Carries a servo motor's rotor and gives its output. Lengths run rearward from the motor's mounting face.

- Coupling: plain end 14 k6, 30 long ahead of the face, M5 centre thread to DIN 332.
- Lip seal for a 20 mm shaft, from 1.5 to 8.5.
- Front bearing: bore 20, from 12 to 24, holds the shaft both ways. It is already in the housing when the shaft comes through from behind.
- Rotor iron from 39 to 119: bore 21.94, two opposite keys 3.9 wide and 1 high; a 3 mm plate with a 22 bore at each end. All go on from the rear.
- Rear bearing: bore 15, from 132 to 141, floating in its seat.
- Encoder: 1:3 taper, 8.5 across at the shaft's end at 148, drawn in by an M4 screw.
- Loads: 375 N radial, 20 ahead of the face, or 240 N axial; 8.1 N m; 7,500 rpm.
- Yearly need: 12,000.

The rotor, the rear bearing and the encoder go on from the rear, and the front bearing is passed from behind, so the diameters step down from a 25 mm collar both ways. One side of the collar stops the front bearing, the other the rotor.

The shaft is C45, turned from bar. Its seal track is hardened, and the seats are ground between centres. Narrow reliefs let the wheel run out at the shoulders. The one at the mounting face is the weakest section, 13.4 mm across: 375 N x 20 mm gives 32 MPa in bending, and 8.1 N m gives 17 MPa in shear.

The seal's track is 19.8 mm, so the bearing passes over it without scratching it. A taper ahead of it opens the lips. A circlip groove locks the bearing against the collar.

Two keyways, 4 mm wide, lie opposite each other for balance and open toward the rear. The encoder's taper begins with a 60° centre, on which the bearing seats are ground, so all run true together.

The part in FreeCAD (millimetres):

```python
"""Shaft. z is 0 at the motor's mounting face and runs forward to the coupling, so lengths rearward are negative."""

import FreeCAD as App
import Part
from FreeCAD import Vector
from math import radians, tan

LEAD_IN = 0.5
STACK_FRONT = -39
ROWS = 2
ROTOR_SHEET, PACK_SHEETS = 0.5, 80              # the rotor's field is steady, so plain sheet serves
PACK = ROTOR_SHEET * PACK_SHEETS
ROTOR_REAR = STACK_FRONT - ROWS * PACK
PLATE_BORE = 22
PLATE_PLAY = 0.03
SEAT_D = PLATE_BORE - PLATE_PLAY
KEYWAY_W, KEYWAY_FLOOR, KEYWAY_END = 4, 9.7, STACK_FRONT + 0.5
END_PLATE_T = 3
FRONT_BORE = 20
FRONT_W = 12
REAR_BORE = 15
REAR_W = 9
FRONT_AT, REAR_AT = -12, -132                   # the bearings' faces toward the coupling
FRONT_BACK, REAR_BACK = FRONT_AT - FRONT_W, REAR_AT - REAR_W
SHAFT_GROOVE_D = 19
SHAFT_GROOVE_W = 1.3
SHAFT_D, SHAFT_L = 14, 30                       # 14 k6 x 30
CENTRE_THREAD, CENTRE_THREAD_L, CENTRE_DRILL, CENTRE_DRILL_L = 5, 12.5, 4.2, 17     # DIN 332 DS M5
CENTRE_CONE_D = 8.1
COLLAR_D, NECK_D, TAIL_END_D = 25, 19, 14
TRACK_D, TRACK_END = 19.8, -8.6                 # the seal's track; the bearing passes over it without touching
TRACK_LEAD_D, TRACK_LEAD_L = 17.6, 2.5          # lead-in for the lips to DIN 3760
COLLAR_END = STACK_FRONT + END_PLATE_T
SEAT_END = ROTOR_REAR - END_PLATE_T - 2
SHAFT_END = -148
RELIEF_W, RELIEF_H = 1.5, 0.3                   # run-out for the grinding wheel
TAPER_D, TAPER_L, TAPER = 8.5, 6, 1 / 3         # the encoder's 1:3 seat
TAPER_CENTRE_D = 9.2                            # a 60 degree centre in its mouth, on which the journals are ground
TAPER_POCKET, DRAW_THREAD_L, DRAW_DRILL_L = 8, 18, 22
M4 = (4, 8, 3.1)
TAP_DRILL = {3: 2.5, 4: 3.3}


def slope(angle):
    return tan(radians(angle))


def half_section(*points):
    """Half of a round piece's section, from (radius, z) corners."""
    corners = [Vector(r, 0, z) for r, z in points]
    return Part.Face(Part.makePolygon(corners + corners[:1]))


def revolve(section):
    return section.revolve(Vector(0, 0, 0), Vector(0, 0, 1), 360)


SHAFT_FRONT = [
    (SHAFT_D / 2 - LEAD_IN, SHAFT_L), (SHAFT_D / 2, SHAFT_L - LEAD_IN), (SHAFT_D / 2, 0), (TRACK_LEAD_D / 2, 0), (TRACK_D / 2, -TRACK_LEAD_L),
    (TRACK_D / 2, TRACK_END), (FRONT_BORE / 2, TRACK_END - LEAD_IN), (FRONT_BORE / 2, FRONT_BACK), (COLLAR_D / 2 - 0.3, FRONT_BACK), (COLLAR_D / 2, FRONT_BACK - 0.3), (COLLAR_D / 2, COLLAR_END)]
SHAFT_REAR = [
    (TAIL_END_D / 2 - LEAD_IN, SHAFT_END), (TAIL_END_D / 2, SHAFT_END + LEAD_IN), (TAIL_END_D / 2, REAR_BACK - 1.5), (REAR_BORE / 2, REAR_BACK - 0.5),
    (REAR_BORE / 2, REAR_AT), (NECK_D / 2 - 0.3, REAR_AT), (NECK_D / 2, REAR_AT + 0.3), (NECK_D / 2, SEAT_END), (SEAT_D / 2 - LEAD_IN, SEAT_END),
    (SEAT_D / 2, SEAT_END + 1.5), (SEAT_D / 2, COLLAR_END)]
SHAFT_GROOVES = [
    (SHAFT_D - 2 * RELIEF_H, 0, RELIEF_W),
    (SHAFT_GROOVE_D, FRONT_AT, SHAFT_GROOVE_W), (FRONT_BORE - 2 * RELIEF_H, FRONT_BACK, RELIEF_W),
    (PLATE_BORE - 2 * RELIEF_H, COLLAR_END - RELIEF_W, RELIEF_W), (REAR_BORE - 2 * RELIEF_H, REAR_AT - RELIEF_W, RELIEF_W)]
TAPER_SMALL_D = TAPER_D - TAPER_L * TAPER
CENTRE_L = (TAPER_CENTRE_D - TAPER_D) / (2 * slope(30) - TAPER)
TAPER_SEAT = [(TAPER_CENTRE_D / 2, SHAFT_END), ((TAPER_D - CENTRE_L * TAPER) / 2, SHAFT_END + CENTRE_L), (TAPER_SMALL_D / 2, SHAFT_END + TAPER_L)]


def about_axis(contour):
    """The section of the solid inside a shaft's contour."""
    return half_section((0, contour[0][1]), *contour, (0, contour[-1][1]))


shaft = revolve(about_axis(SHAFT_FRONT + SHAFT_REAR[::-1]))
for d, z, w in SHAFT_GROOVES:
    shaft = shaft.cut(revolve(half_section((d / 2, z), (d / 2 + 1, z), (d / 2 + 1, z + w), (d / 2, z + w))))

# Two keyways, opposite for balance, open toward the rear
half_w = KEYWAY_W / 2
rear_left = Vector(KEYWAY_FLOOR, -half_w, SEAT_END - 1)
rear_right = Vector(KEYWAY_FLOOR, half_w, SEAT_END - 1)
front_right = Vector(KEYWAY_FLOOR, half_w, KEYWAY_END)
front_left = Vector(KEYWAY_FLOOR, -half_w, KEYWAY_END)
outline = Part.Wire([
    Part.LineSegment(rear_left, rear_right).toShape(),
    Part.LineSegment(rear_right, front_right).toShape(),
    Part.Arc(front_right, Vector(KEYWAY_FLOOR, 0, KEYWAY_END + half_w), front_left).toShape(),
    Part.LineSegment(front_left, rear_left).toShape()])
keyway = Part.Face(outline).extrude(Vector(SEAT_D / 2 - KEYWAY_FLOOR + 1, 0, 0))
for side in (0, 180):
    shaft = shaft.cut(keyway.rotated(Vector(0, 0, 0), Vector(0, 0, 1), side))

# Tapped centre hole in the drive end
r, core = CENTRE_THREAD / 2, CENTRE_DRILL / 2
shaft = shaft.cut(revolve(half_section(
    (0, SHAFT_L), (CENTRE_CONE_D / 2, SHAFT_L), (r, SHAFT_L - (CENTRE_CONE_D / 2 - r) / slope(30)), (r, SHAFT_L - CENTRE_THREAD_L),
    (core, SHAFT_L - CENTRE_THREAD_L), (core, SHAFT_L - CENTRE_DRILL_L), (0, SHAFT_L - CENTRE_DRILL_L - core / slope(70)))))

# Taper seat of the encoder, and the thread of its central screw
r, core, small = M4[0] / 2, TAP_DRILL[4] / 2, TAPER_SMALL_D / 2
pocket = SHAFT_END + TAPER_POCKET
shaft = shaft.cut(revolve(half_section(
    (0, SHAFT_END), *TAPER_SEAT, (small, pocket), (r, pocket + (small - r) / slope(70)),
    (r, SHAFT_END + DRAW_THREAD_L), (core, SHAFT_END + DRAW_THREAD_L), (core, SHAFT_END + DRAW_DRILL_L),
    (0, SHAFT_END + DRAW_DRILL_L + core / slope(70)))))

result = shaft.removeSplitter()
Part.show(result)
```
